- Front wall of a cab in which a rat sits and drives by three levers. The rat looks, breathes and takes rewards through it, and gnaws it.
- Datum: cab's centre line, on top of the cab's floor tray, mm.
- It stands in a 4.3 gap behind the tray's rim, 157 wide between the side rims. 2.2 screws pass through it at x 0 and ±67, height 10.4.
- The roof rests on it at height 156.4; its skirt covers the top 14.5.
- Levers: 7.4 wide, 6 high, at x 0 and ±39. They pivot on 2 mm pins, 14 long, at height 41.4 and 8.5 ahead of the rim's inner face, and swing 3 degrees. Each pin may be pushed up with 20 N.
- A cable holder hangs outside below the middle lever, with a screw at height 28.6. Its connector, 9.9 wide, lies in a nest 10.2 wide that is open at the top at height 36.3, and must be kept from lifting out.
- The rat's nose is 55 to 80 above its floor, which lies at 15.4.
- 5 a year.

Bars, slots and lever bearings in one piece suit a print, and a gnawed panel is cheap to print again. It is PETG, 4 mm thick, laid on its inner face so that the layers run along the bars.

Ten columns of 12.2 mm openings with 2 mm bars give air and view. At nose height one row is 26.4 mm high for the reward. The upright bars run through this row too: a rat can squeeze through about 20 mm, so at openings 26.4 mm wide it could get out or stick fast. The bars leave ten gaps of 12.2 x 26.4 mm for the snout.

Each lever passes an 8 x 18 slot between two lugs, 3 mm thick and 7 high. The pin pushes each lug with 10 N, 8.8 mm from the panel: 90 N mm over 24.5 mm³ is under 4 MPa. That matters because the lugs are loaded across their layers. Their roots flare as well. The pin holes are drilled in line after printing.

A 0.9 mm rib under each middle lug reaches down to the connector's nest. The two leave 8 mm open between them, but they lie over the connector's edges and keep it in, so the holder needs no lid.

The part in CadQuery (millimetres):

```python
"""Front panel. Lies on its inner face, with its lower edge on y = 0."""

import math

import cadquery as cq

st22_clear = 2.7
lead_in = 0.4
chassis_t = 3
chassis_z = 71
ph_pitch = 2
ph_w = 4.5
cab_w = 162
cab_len = 200
rim_t = 2.5
deck_z, deck_h = chassis_z + chassis_t, 24
roof_top = 234
deck_t = 1.6
roof_t = 2
slot_play = 0.3
inner_x, inner_y = cab_w / 2 - rim_t, cab_len / 2 - rim_t
wall_z = deck_z + deck_t
wall_h = roof_top - roof_t - wall_z
panel_t = 4
panel_y, wall_x = slot_play - inner_y, inner_x - slot_play  # outer faces
rim_screw_z = deck_z + deck_h / 2
front_pitch = 33.5
grid_z, grid_pitch, grid_bar, grid_columns = 130, 14.2, 2, 10
lever_pitch, slot_w, slot_h, slot_z = 39, 8, 18, 107
lever_xs = (0, lever_pitch, -lever_pitch)
lug_t, lug_h, lug_len = 3, 7, 14
lug_root = 1.5
pivot_y, pivot_z, pin_d = -106, 117, 2
cab_socket_z = 109.5
holder_screw_z = 104.2
nest_w, nest_h, keeper_play = 4 * ph_pitch + 2.2, ph_w + 0.2, 0.2

small, large, grid_from = grid_pitch - grid_bar, 2 * grid_pitch - grid_bar, grid_z - wall_z
panel = cq.Workplane("XY").box(2 * wall_x, wall_h, panel_t, centered=(True, False, False))
# The reward's row is taller, but no wider, so that the rat can't squeeze through
for row, height in ((0, small), (1, large), (3, small), (4, small), (5, small)):
    panel = panel.cut(
        cq.Workplane("XY", origin=(0, grid_from + row * grid_pitch + height / 2, 0))
        .rarray(grid_pitch, grid_pitch, grid_columns, 1)
        .rect(small, height)
        .extrude(panel_t)
    )
screws = [(k * 2 * front_pitch, rim_screw_z - wall_z) for k in (-1, 0, 1)] + [(0, holder_screw_z - wall_z)]
panel = panel.cut(cq.Workplane("XY").pushPoints(screws).circle(st22_clear / 2).extrude(panel_t))

# A pair of lugs for each lever, flared at the root; the slot parts them
root_w = slot_w + 2 * (lug_t + lug_root)
flare_h = lug_len / 2
flare_top = root_w / 2 - flare_h / math.tan(math.radians(75))
lug_origin = (0, pivot_z - wall_z, panel_t)
flare = (
    cq.Workplane("XZ", origin=lug_origin)
    .polyline([(-root_w / 2, 0), (root_w / 2, 0), (flare_top, flare_h), (-flare_top, flare_h)])
    .close()
    .extrude(lug_h / 2, both=True)
)
lug = (
    cq.Workplane("XY", origin=lug_origin)
    .box(slot_w + 2 * lug_t, lug_h, lug_len, centered=(True, True, False))
    .edges("|X and >Z")
    .fillet(1.5)
    .cut(
        cq.Workplane("YZ", origin=lug_origin)
        .center(0, panel_y - pivot_y)
        .circle(pin_d / 2)
        .extrude(slot_w / 2 + lug_t, both=True)
    )
    .union(flare)
)
for x in lever_xs:
    panel = panel.union(lug.translate((x, 0, 0)))

# A keeper rib under each middle lug shuts the receptacle in its holder
keeper = (
    cq.Workplane("XY", origin=(0, cab_socket_z + nest_h / 2 - wall_z, panel_t))
    .box(nest_w - 2 * keeper_play, lug_h / 2, lug_len, centered=(True, False, False))
    .edges("|X and >Z and <Y")
    .chamfer(lead_in)
)
panel = panel.union(keeper)

slots = (
    cq.Workplane("XY")
    .pushPoints([(x, slot_z - wall_z + slot_h / 2) for x in lever_xs])
    .rect(slot_w, slot_h)
    .extrude(panel_t + lug_len)
)
result = panel.cut(slots)
```
